The turning half of a robot joint's output bearing: it carries the reducer's rigid gear and, through it, the arm. Heights are from the reducer's rear face.

- Rollers: 30, 5 × 4.8 mm, alternately crossed at 45°, on a 60 mm circle at 8.6 mm. No play.
- Rigid gear: rests at 20 mm, with a 45.98 mm pilot reaching down to 18 mm. M3 screws enter in 20 even places on a 54 mm circle: four hold the gear and reach 4.7 mm in, the other 16 come with the arm. A 46 × 1 mm O-ring seals the joint.
- Lip seal for a 59 mm track, from 14 to 19 mm.
- Outside it, a fixed ring of 61 mm bore; below it, a fixed flange at 3 mm.
- Inside it, a thin tube of 42.2 mm that swings out 0.21 mm on the radius.
- Loads: 54 Nm torque, 124 Nm tilt, up to 780 N per roller.
- Greased inside, indoor air outside.
- Yearly need: 20,000.

The rollers set the material: 100Cr6, forged as a ring, turned, hardened by induction at the raceway, then ground and blackened.

The outside is 59 mm, so one diameter serves as the seal's track and as the land beside the groove. The 90° groove is 0.002 mm narrower than the rollers, for preload, and has a relief at its root for the grinding wheel.

The screw holes come down above the groove. With 6 mm of thread and drilling to 7.5 mm, 1.5 mm of steel is left between hole and raceway. Deeper threads would eat into that. The gear's own four screws reach only 4.7 mm, and the arm's 16 must be chosen to go in no deeper than 6 mm.

The 45 mm bore clears the tube by 1.2 mm when it swings out. Above 13 mm it opens to 46 mm and centres the gear's pilot. A step 0.78 mm deep at the top holds the O-ring. The ring starts at 3.8 mm, which leaves 0.8 mm over the flange below.

The model, in FreeCAD:

```python
"""Inner ring. Its bore pilots the circular spline, with an O-ring in the step; its outside is the lip seal's track."""

import FreeCAD as App
import Part
from FreeCAD import Vector
from math import cos, radians, sin, sqrt, tan

OUTPUT_PCD, OUTPUT_PLACES = 54, 20
SCREW_D = 3
SCREW_PITCH = 0.5
THREAD_DEPTH, TAP_DRILL_DEPTH = 6, 7.5
DRILL_POINT = 140
EDGE = 0.3
LEAD_IN = 0.5
ROLLER_PCD = 60
ROLLER_Z = 8.6
ROLLER_D = 5
ROLLER_PRELOAD = 0.002  # each groove is this much narrower than its graded rollers
VEE = (ROLLER_D - ROLLER_PRELOAD) / sqrt(2)  # from the roller circle to a groove's apex
RELIEF_W, RELIEF_DEPTH = 1, 0.2  # at each groove's root
INNER_D, INNER_BOTTOM, INNER_TOP = 59, 3.8, 20
INNER_BORE, INNER_STEP_Z = 45, 13
GLAND_W = 1.4
GLAND_DEPTH = 0.78
PILOT_D = 46


def polar(radius, angle):
    return radius * cos(radians(angle)), radius * sin(radians(angle))


def raceway(land_d):
    """The 90 degree groove in a bearing ring's land, with its root relief, from below upward."""
    side = 1 if land_d > ROLLER_PCD else -1
    apex = ROLLER_PCD / 2 + side * VEE
    half = [(land_d / 2, abs(apex - land_d / 2)), (apex - side * RELIEF_W / 2, RELIEF_W / 2), (apex + side * RELIEF_DEPTH, RELIEF_W / 2)]
    return [(r, ROLLER_Z - h) for r, h in half] + [(r, ROLLER_Z + h) for r, h in reversed(half)]


OUTPUT_BOLTS = [polar(OUTPUT_PCD / 2, 360 * k / OUTPUT_PLACES) for k in range(OUTPUT_PLACES)]


def turned(profile):
    """The solid of a closed (radius, z) profile turned about the z axis."""
    points = [Vector(r, 0, z) for r, z in profile]
    face = Part.Face(Part.makePolygon(points + points[:1]))
    return Part.makeSolid(face.revolve(Vector(0, 0, 0), Vector(0, 0, 1), 360))


def tapped_hole():
    """The room of a blind M3 hole, from z = 0 downward."""
    core = (SCREW_D - SCREW_PITCH) / 2
    point = TAP_DRILL_DEPTH + core / tan(radians(DRILL_POINT / 2))
    return turned([(0, 0), (0, -point), (core, -TAP_DRILL_DEPTH), (core, -THREAD_DEPTH),
                   (SCREW_D / 2, -THREAD_DEPTH), (SCREW_D / 2, 0)])


bore, seat, outside, gland = INNER_BORE / 2, PILOT_D / 2, INNER_D / 2, INNER_TOP - GLAND_DEPTH
thread = tapped_hole()
ring = turned([(bore, INNER_BOTTOM + LEAD_IN), (bore + LEAD_IN, INNER_BOTTOM), (outside - EDGE, INNER_BOTTOM),
               (outside, INNER_BOTTOM + EDGE), *raceway(INNER_D), (outside, INNER_TOP - LEAD_IN), (outside - EDGE, INNER_TOP),
               (seat + GLAND_W, INNER_TOP), (seat + GLAND_W, gland), (seat + EDGE, gland), (seat, gland - EDGE),
               (seat, INNER_STEP_Z + seat - bore), (bore, INNER_STEP_Z)])
ring = ring.cut([thread.translated(Vector(x, y, INNER_TOP)) for x, y in OUTPUT_BOLTS])

result = ring
Part.show(result)
```
